An arm, swung by a hydraulic cylinder, has to end its travel on two adjustable stops, and each end must be sensed. Design the plate that holds both stops and both switches. All sizes are from the swing axis.

The arm's two side plates are 12 thick, centred 71 right and left. They come to rest 40 in front of the axis, at 130 above it when swung in and 130 below it when swung out. The stops are M16 screws that meet the right plate; the switches, M18 x 1, face the left one.

Support comes from a beam of 100 x 100 tube with 8 mm corners. Its rear face is 107 in front of the axis and its centre 205 below. Two 8 mm gussets will stand on it behind your plate, at 46 to 54 and 88 to 96 right. Bearing pads leave 374 between them.

A stalled cylinder presses the upper stop with 19 kN and the lower with 21.5 kN, toward the beam's side. Yearly need: 24.

The upper stop decides the plate: 19 kN, 285 mm above the beam. A plate 200 wide and 20 thick would bend there with 19,000 × 285 / 13,333 = 406 MPa, far beyond what S235 bears. So the plate doesn't stand alone; the two gussets straddle the screw's line and take that moment. The lower stop sits only 25 mm above the beam and needs no such help.

The 20 mm are for the threads: an M16 screw gets 1.25 diameters, so stops and switches screw straight into the plate and are held by lock nuts. The blank is laser-cut and its four holes are tapped.

The lower edge starts where the tube's corner ends, which gives 84 mm of flat contact with the beam for welding. The top reaches 30 mm past the upper screws, with 10 mm corners. A window of 70 x 240 lies between the four holes.

The part in CadQuery (millimetres):

```python
"""Stop plate: x to the right from the arm's middle, y up from the floor, z from the beam's rear face toward the arm; the swing axis runs along x, at y = SWING_Z, z = 107."""

import cadquery as cq

PAD_T = 20
PAD_Z = 1045
PEDESTAL_TOP = PAD_Z + PAD_T
BEAM = (100, 100, 4, 8)
STOP_BEAM_Z = 930
PILLOW_H = 69.8
SWING_Z = PEDESTAL_TOP + PILLOW_H
STOP_PLATE_W = 200
STOP_PLATE_T = 20
STOP_RISE = 130
STOP_X = 71
STOP_TOP = SWING_Z + STOP_RISE + 30
STOP_WINDOW = ((-10, 1140), 70, 240)


def window(middle, w, length, r=20):
    return (
        cq.Workplane("XY", origin=(*middle, 0))
        .box(w, length, STOP_PLATE_T, centered=(True, True, False))
        .edges("|Z")
        .fillet(r)
    )


low = STOP_BEAM_Z - BEAM[1] / 2 + BEAM[3]
plate = (
    cq.Workplane("XY", origin=(0, low, 0))
    .box(STOP_PLATE_W, STOP_TOP - low, STOP_PLATE_T, centered=(True, False, False))
    .edges("|Z and >Y")
    .fillet(10)
    .faces(">Z")
    .workplane(origin=(0, 0, STOP_PLATE_T))
    .pushPoints([(STOP_X, SWING_Z + s * STOP_RISE) for s in (-1, 1)])
    .hole(16)
    .pushPoints([(-STOP_X, SWING_Z + s * STOP_RISE) for s in (-1, 1)])
    .hole(18)
    .cut(window(*STOP_WINDOW))
)

result = plate
```
